Base of a two-wheeled line-following toy; it carries the drive and the line sensors. Datum: nominal paper level, 7 mm under the axle's middle; x right, y forward, z up. The stretched tyres may lift the axle by 0.25 mm. Items at ±x are paired.

- Body shells, with their seam at y = 0: a ledge at z = 4.95 there, rising to 5.2 at the front and rear, opening 44.6 × 40.4 mm; hold-down ribs at z = 6.6; inner walls 48 × 44 mm apart.
- Axles at z = 7: 1.5 mm inside, 2 mm at x = 13.6 to 15.6. Gear on each, 8.5 mm across.
- Gear pins 1 × 10 mm at y = −3.1, z = 11.4.
- Motors 6 × 12 mm at x = ±9, z = 15.6, front at y = −6.5.
- Tyres 14.5 mm across, x = 17.8 to 20.8.
- Slip clutch on each axle, its boss 3.6 mm across, x = 15.85 to 18.3.
- A cover closes the drive from above.
- Circuit board at z = 10.1, screws at (±14.1, 10.4).
- Slide switch under the board at (−11.4, 14.5), worked from below: its lever, 2 × 1.5 mm with 2 mm of travel along x, reaches down to z = 3.6.
- Two 3 mm receivers at (±2.2, 11) look down, shielded from light; a lamp behind leans 35 degrees forward.
- Third support on paper at the rear; no tipping forward.
- Load: 50 N from above.
- 200,000 yearly.

Everything in the drive should drop in from above, so the seats for axles, pins and motors are open half-rounds and the cover supplies the other halves. That also lets one ABS moulding form them with a plain up-and-down mould.

The deck is 1.2 mm thick, from z = 5.2 to 6.4, and slides between ledge and ribs with 0.2 mm of play above it and up to 0.25 mm below. The gears dip below it into closed troughs of 4.7 mm radius, whose 1.1 mm walls clear the paper by at least 1.2 mm. Windows 15.6 mm long leave about 0.5 mm at each end of a tyre.

A dome of 2.8 mm radius at y = −16.2 is the rear skid. A smaller one at y = 18 ends at z = 0.5, clear of the paper, and catches the toy when it tips. Both are hollow against sink marks.

The receivers stand in wells that reach down to z = 3.6, which shuts out side light. Three posts under the board take the push when plugs are fitted.

The model, in build123d:

```python
"""Chassis."""

import functools
import math
from build123d import *

REAR, FRONT = -1, 1
SIDES = (1, -1)  # right, left
UPWARD = (Align.CENTER, Align.CENTER, Align.MIN)
DRAFT = 0.7
LEAN = math.tan(math.radians(DRAFT))
GAP = 0.1  # between mouldings that lie in each other
REACH = 30  # far enough to pass through any shell
BODY_FULL = {REAR: 2.55, FRONT: 2.35}  # 2 would be an ellipse
PILOT_D = 1.35
PILOT_DEEP = 6.5
BOSS_D = 3.8
RIB = 1
WHEEL_D = 14
WHEEL_W = 3
WHEEL_X = 17.8
AXLE_Z = WHEEL_D / 2
AXLE_D = 1.5
JOURNAL_D = 2
PIN_D, PIN_L, PLAY, FLOAT = 1, 10, 0.12, 0.1
MODULE = 0.3
WORM_WHEEL_TEETH = 18
PINION_TEETH = 9
GEAR_TEETH = 27
WORM_D = 3
PIN_LEAN = 35  # the compound gear stands over the axle, leaning back by this
GEAR_CENTRES = MODULE * (PINION_TEETH + GEAR_TEETH) / 2
PIN_Y = -GEAR_CENTRES * math.sin(math.radians(PIN_LEAN))
PIN_Z = AXLE_Z + GEAR_CENTRES * math.cos(math.radians(PIN_LEAN))
MOTOR_D = 6
MOTOR_L = 12
MOTOR_X, MOTOR_Y, MOTOR_Z = 9, -6.5, PIN_Z + (MODULE * WORM_WHEEL_TEETH + WORM_D) / 2
CLUTCH_BOSS_D = 3.6
PLATE, PLATE_Z, THIN = (23.7, 21.7), 5.2, 1.2
DECK_Z = PLATE_Z + THIN
WHEEL_WINDOW = 15.6  # for the tyre as its hub stretches it, 14.5 across
ROOM_X, ROOM_Y, END_WALL, TROUGH_R = (5.6, 13.6), (MOTOR_Y, 4.9), 2, 4.7
ROOF_Z = MOTOR_Z + 3.2
STEP_Y = (-1.5, -4.9)
CRADLE_Y, COVER_PIN_X, COVER_PIN_D = -15, 3.2, 1.4
COVER_SCREW, BOARD_SCREW = (15, -9.7), (14.1, 10.4)  # on each side, behind and before the axle's outer seat; the front one also holds the board
BOSS_Z = 1.6
SKID_Y, SKID_R = -16.2, 2.8
NUB_Y, NUB_R, NUB_Z = 18, 1.8, 0.5
SENSOR_X, SENSOR_Y, SENSOR_Z, SENSOR_D, SENSOR_H, SHROUD_Z = 2.2, 11, 8.2, 3, 5.2, 3.6  # both receivers look down on the line
EMITTER_Z = 8.4
EMITTER_TILT = 35
EMITTER_Y = SENSOR_Y - EMITTER_Z * math.tan(math.radians(EMITTER_TILT))
BOARD_POSTS, BOARD_POST_D = [(5.4, 14.4), (-5.4, 14.4), (0, -3)], 2  # they take the push on the plugs
BOARD_Z = 10.1
SWITCH_AT = (-11.4, 14.5)
LEVER, LEVER_TRAVEL = (2, 1.5, 3), 2


def facing(side, y=0.0):
    """A sketch plane across the robot at y, which looks toward that side; its second coordinate is the height."""
    return Plane((0, y, 0), x_dir=(-side, 0, 0), z_dir=(0, side, 0))


def smooth(points, closed=False):
    return Edge.make_spline([Vector(p) for p in points], periodic=closed, parameters=[float(k) for k in range(len(points) + closed)])


def oval(z, a, b, full, start=90):
    """A level section, 2a wide and 2b deep, fuller than an ellipse."""
    ways = [(math.cos(t), math.sin(t)) for t in (math.radians(start + 15 * k) for k in range(24))]
    radii = [(abs(c) ** full + abs(s) ** full) ** (-1 / full) for c, s in ways]
    return Face(Wire([smooth([(a * r * c, b * r * s, z) for r, (c, s) in zip(radii, ways)], closed=True)]))


@functools.cache
def beyond_seam(side):
    """All that lies on the other side of the seam."""
    with BuildPart() as space:
        with BuildSketch(facing(-side)):
            with Locations((0, 45)):
                Rectangle(140, 170)
        extrude(amount=60)
    return space.part


def spindle(d, length, widen=1):
    """A round pin or hole along z with draft: d across at z = 0."""
    return Solid.make_cone(d / 2, d / 2 + widen * length * LEAN, length)


def block(xs, ys, z0, z1, widen=-1):
    """A box with draft, of the given size at z1; widen = -1 makes it larger at z0, 1 smaller."""
    with BuildPart() as box:
        for z, grow in ((z0, -widen * abs(z1 - z0) * LEAN), (z1, 0)):
            with BuildSketch(Plane.XY.offset(z)):
                with Locations((sum(xs) / 2, sum(ys) / 2)):
                    Rectangle(abs(xs[1] - xs[0]) + 2 * grow, abs(ys[1] - ys[0]) + 2 * grow)
        loft(ruled=True)
    return box.part


CLUTCH_X = ROOM_X[1] + END_WALL + 1.5 * GAP + FLOAT
HOUSING_X = (ROOM_X[0] - END_WALL, ROOM_X[1] + END_WALL)
HOUSING_Y = (ROOM_Y[0] - THIN, ROOM_Y[1] + THIN)


def below_joint(ahead=0.0):
    """The gearbox parts in three steps: through the axles, the gear pins and the motors."""
    with BuildPart() as space:
        with BuildSketch(Plane.YZ):
            Polygon((50, -20), (50, AXLE_Z), (STEP_Y[0] + ahead, AXLE_Z), (STEP_Y[0] + ahead - 0.25, PIN_Z), (STEP_Y[1] + ahead, PIN_Z),
                    (STEP_Y[1] + ahead - 0.25, MOTOR_Z), (-50, MOTOR_Z), (-50, -20), align=None)
        extrude(amount=50, both=True)
    return space.part


def seats(out=1.0):
    """The bores for the right axle, gear pin and motor; the first and the last run `out` beyond the gearbox."""
    inner, outer = (Solid.make_cylinder((d + PLAY) / 2, HOUSING_X[1] + out - x, Plane((x, 0, AXLE_Z), z_dir=(1, 0, 0))) for d, x in ((AXLE_D, HOUSING_X[0] - 0.3), (JOURNAL_D, MOTOR_X)))
    return [inner + outer,
            Solid.make_cylinder(PIN_D / 2 + 0.02, PIN_L + 0.2, Plane(((sum(ROOM_X) - PIN_L - 0.2) / 2, PIN_Y, PIN_Z), z_dir=(1, 0, 0))),
            Solid.make_cylinder(MOTOR_D / 2 + 0.01, MOTOR_Y - CRADLE_Y + 2 + out, Plane((MOTOR_X, MOTOR_Y + 0.3, MOTOR_Z), z_dir=(0, -1, 0)))]


def dome(r, tip, top):
    """A round-ended post that hangs down to the height tip."""
    with BuildPart() as post:
        with BuildSketch(Plane.XZ):
            with BuildLine():
                foot = CenterArc((0, tip + r), r, -90, 88)
                Polyline(foot @ 1, (r + (top - tip - r) * math.tan(math.radians(2)), top), (0, top), foot @ 0)
            make_face()
        revolve(axis=Axis.Z)
    return post.part


def post(top, d=BOSS_D):
    """A post on the deck, d across at its top."""
    return Pos(0, 0, top) * Rot(180, 0, 0) * spindle(d, top - DECK_Z + 0.3)


def pilot(top, deep):
    return Pos(0, 0, top) * Rot(180, 0, 0) * spindle(PILOT_D + 0.05, deep, -0.75)


with BuildPart() as gear_room:
    with BuildSketch(Plane.YZ):
        with Locations((0, AXLE_Z)):
            Circle(TROUGH_R)
        with Locations((0, DECK_Z)):
            Rectangle(REACH, REACH, align=(Align.CENTER, Align.MIN))
    extrude(amount=REACH)
    add(block(ROOM_X, ROOM_Y, ROOF_Z, 2), mode=Mode.INTERSECT)
with BuildPart() as trough:
    with Locations((0, 0, AXLE_Z)):
        Cylinder(TROUGH_R + 1.1, 2 * REACH, rotation=(0, 90, 0))
    add(block((ROOM_X[0] - THIN, HOUSING_X[1] - GAP), (-10, 10), PLATE_Z + 0.3, 0), mode=Mode.INTERSECT)
with BuildPart() as drive:  # the right gearbox and motor cradle
    add(block(HOUSING_X, HOUSING_Y, DECK_Z - 0.3, MOTOR_Z))
    add(block((COVER_PIN_X, MOTOR_X + MOTOR_D / 2 + THIN), (CRADLE_Y - THIN / 2, CRADLE_Y + THIN / 2), DECK_Z - 0.3, MOTOR_Z))
    add(below_joint(), mode=Mode.INTERSECT)
    add(block((MOTOR_X - 2, MOTOR_X + 1.5), (MOTOR_Y - MOTOR_L - 1.1, MOTOR_Y - MOTOR_L - 0.1), DECK_Z - 0.3, MOTOR_Z - 1.6))  # stops the motor's can behind
    add(block((MOTOR_X - RIB / 2, MOTOR_X + RIB / 2), (MOTOR_Y - MOTOR_L - 0.5, CRADLE_Y), DECK_Z - 0.3, MOTOR_Z - MOTOR_D / 2 - 2 * GAP))  # and ties that stop to the cradle
    with Locations((COVER_PIN_X, CRADLE_Y)):
        add(post(MOTOR_Z, 2.6))
        with Locations((0, 0, MOTOR_Z)):
            Cone(COVER_PIN_D / 2, COVER_PIN_D / 2 - 0.15, THIN + 0.5, align=UPWARD)
    with Locations(COVER_SCREW):
        add(post(MOTOR_Z))
        add(block((-2, 0.4), (0, 2.4), DECK_Z - 0.3, MOTOR_Z))
    with Locations(BOARD_SCREW):  # this boss hangs under the deck
        add(post(AXLE_Z))
        with Locations((0, 0, BOSS_Z)):
            add(spindle(BOSS_D, PLATE_Z + 0.3 - BOSS_Z))
    add(trough.part)
with BuildPart() as cuts:
    add(gear_room.part)
    add([Pos(*COVER_SCREW) * pilot(MOTOR_Z, PILOT_DEEP), Pos(*BOARD_SCREW) * pilot(AXLE_Z, AXLE_Z - BOSS_Z - 0.8)])
    add(seats(0.3))
    with BuildSketch(Plane.XY.offset(PLATE_Z - 0.1)):  # window for the wheel
        with Locations((WHEEL_X - 1.3, 0)):
            RectangleRounded(WHEEL_W + 1.8, WHEEL_WINDOW, 0.6, align=(Align.MIN, Align.CENTER))
        with Locations((CLUTCH_X - GAP, 0)):
            Rectangle(1.5, CLUTCH_BOSS_D + 0.8, align=(Align.MIN, Align.CENTER))
    extrude(amount=THIN + 0.2)
with BuildPart() as chassis:
    for side in (REAR, FRONT):
        extrude(oval(PLATE_Z, *PLATE, BODY_FULL[side], -90 * side) - beyond_seam(side), amount=THIN, dir=(0, 0, 1))
    add([drive.part, mirror(drive.part, Plane.YZ, mode=Mode.PRIVATE)])
    for y, r, tip in ((SKID_Y, SKID_R, 0), (NUB_Y, NUB_R, NUB_Z)):
        with Locations((0, y)):
            add(dome(r, tip, PLATE_Z + 0.3))
            add(dome(r - THIN, tip + THIN, DECK_Z + 0.1), mode=Mode.SUBTRACT)
    with BuildSketch(Plane.XY.offset(SHROUD_Z)):  # the shroud keeps daylight and the emitter's own light off the receivers
        with Locations((0, SENSOR_Y)):
            SlotCenterToCenter(2 * SENSOR_X, SENSOR_D + 2.3)
    extrude(amount=PLATE_Z + 0.3 - SHROUD_Z, taper=-DRAFT)
    with BuildSketch(Plane.XY.offset(DECK_Z)):
        with Locations((0, SENSOR_Y)):
            SlotCenterToCenter(2 * SENSOR_X, SENSOR_D + 2.2)
    extrude(amount=SENSOR_Z - DECK_Z)
    with Locations(*[(s * SENSOR_X, SENSOR_Y, SENSOR_Z) for s in SIDES]):
        add(Rot(180, 0, 0) * spindle(SENSOR_D + 2 * GAP, SENSOR_Z, 1), mode=Mode.SUBTRACT)
    with BuildSketch():  # the emitter's window
        with Locations((0, EMITTER_Y + (SENSOR_H - SENSOR_D / 2) * math.sin(math.radians(EMITTER_TILT)) + SENSOR_D / 2 + 2 * GAP)):
            SlotOverall(SENSOR_H, SENSOR_D + 4 * GAP, rotation=90, align=(Align.MAX, Align.CENTER))
    extrude(amount=BOARD_Z, mode=Mode.SUBTRACT)
    with Locations(*BOARD_POSTS):
        add(post(BOARD_Z, BOARD_POST_D))
    add([cuts.part, mirror(cuts.part, Plane.YZ, mode=Mode.PRIVATE)], mode=Mode.SUBTRACT)
    with Locations((*SWITCH_AT, DECK_Z)):
        Box(LEVER[0] + LEVER_TRAVEL + 1, LEVER[1] + 1, 4, mode=Mode.SUBTRACT)

result = chassis.part
```
